When a folding support leg of our tracked machine is stowed, its jack screw lies in a short horizontal socket above the deck. Please design the support that holds the socket up; there is one at each corner.

With the deck's top as datum, the socket's axis is 80 mm up. The socket is a steel tube of 42 mm outside diameter and 40 mm length, and the support stands under its middle. The deck there is 2.3 mm steel sheet.

The leg weighs about 4 kg and overhangs its hinge. On a truck at 3 g it levers the socket up or down with about 300 N. Water and mud collect around the foot. At four to a machine, we need 240 a year.

This is a plain strut, so the cheapest form is a length of bar, sawn square and welded at both ends. Tube would weigh less but leave a cavity to seal against water.

The length follows from the socket: 80 − 21 = 59 mm from the deck to the underside of its tube.

Strength does not set the diameter: 300 N on a 25 mm bar is only 0.6 MPa. The thin deck sheet does. A 25 mm bar gives a weld about 78 mm long round its foot and spreads the pull over the sheet. Under the 40 mm socket it still leaves 7.5 mm at each end for the upper weld.

The bar's flat end touches the round tube along a line and stands 4 mm off it at the sides. The weld fills that gap, so no saddle is milled. S235 welds readily and is painted with the deck.

CAD program (build123d, mm):

```python
"""Socket post."""

from functools import cache
from build123d import *

LUG_H = 28
LEG_D = 42
LEG_OFFSET = 52
SOCKET_POST_D = 25
MIDDLE = ((0, 0),)


def drum(d, z0, z1, spots=MIDDLE, plane=Plane.XY, mode=Mode.ADD):
    with Locations(*[plane.location * Pos(x, y, (z0 + z1) / 2) for x, y in spots]):
        Cylinder(d / 2, abs(z1 - z0), mode=mode)


@cache
def make_socket_post():
    with BuildPart() as piece:
        drum(SOCKET_POST_D, 0, LUG_H + LEG_OFFSET - LEG_D / 2)
    return piece.part


result = make_socket_post()
```
